- Sets the distance between a motor and the magnetic bearing next to it, in a stack inside a pump's column. One ring goes above the motor and one below.
- Column bore: 96 mm. It is shrunk hot over the finished stack, and must grip the motor and magnets.
- Motor: its winding stands 13 mm out of the end face, up to 78 mm diameter.
- Magnet: its coils stand 4.7 mm out toward the winding, over the same diameters. They must not touch.
- Passing through, parallel to the axis: two 3 mm rods at 43.5 mm radius, and lead tubes of 5.3 mm at 42 mm radius.
- Load: about 3 kg stands on the lower ring while the stack is built. The column then shortens as it cools, and squeezes both rings.
- Every millimetre of height lengthens the column.
- Clean vacuum. 600 a year.

The two windings face each other and need 13 + 4.7 = 17.7 mm. A height of 20 mm leaves 2.3 mm between them without lengthening the column much.

The bore is 91 mm. The rods reach a radius of 45 mm and the lead tubes 44.65 mm, so both pass inside the ring's 45.5 mm, and the ring needs no holes or notches.

Outside it measures 95.9 mm, 0.1 mm less than the column's cold bore. The column therefore slides past it and spends its grip on the motor and magnets. This holds only if the ring is in line: at 150 °C the column's bore is 96.3 mm and clears it by 0.2 mm a side, but the rods leave the ring 0.5 mm of play or more. Before the column goes on, each ring must be set so that it stands out nowhere beyond the motor and magnets.

That leaves a wall of 2.45 mm. Its section is about 720 mm², so 3 kg presses on it with only 30 / 720 = 0.04 MPa. The cooling column presses far harder. It closes on the motor and magnets, which measure 96.1 mm, with 0.1 / 96 = 0.104% still to shrink, and draws them together. If the ring took up all of that, it would bear 0.00104 × 69,000 = 72 MPa, and 72 × 2.45 / 1.85 = 95 MPa on its chamfered ends. Aluminium 6061-T6 yields at 240 MPa or more, so tube of it, turned outside, inside and to length with 0.3 mm chamfers, is enough; annealed tube is not.

The model, in build123d:

```python
"""Distance ring."""

from math import dist
from build123d import *

SLIP = 0.05
CORE_D = 96
DISTANCE_H, DISTANCE_BORE = 20, 91


def outline(*corners):
    """Half a turned section, from corners (r, z) or (r, z, chamfer)."""
    points = []
    for before, (r, z, *size), after in zip(corners[-1:] + corners, corners, corners[1:] + corners):
        shares = [(to, size[0] / dist(to[:2], (r, z))) for to in (before, after) if size]
        points += [(r + (to[0] - r) * s, z + (to[1] - z) * s) for to, s in shares] or [(r, z)]
    return points


def ring(bore, d, height, *edge):
    return outline((bore / 2, 0, *edge), (d / 2, 0, *edge), (d / 2, height, *edge), (bore / 2, height, *edge))


def section(points):
    with BuildSketch(Plane.XZ) as half:
        Polygon(*points, align=None)
    return half.sketch


DISTANCE_RING = ring(DISTANCE_BORE, CORE_D - 2 * SLIP, DISTANCE_H, 0.3)
points = DISTANCE_RING

with BuildPart() as piece:
    revolve(section(points))

result = piece.part
```
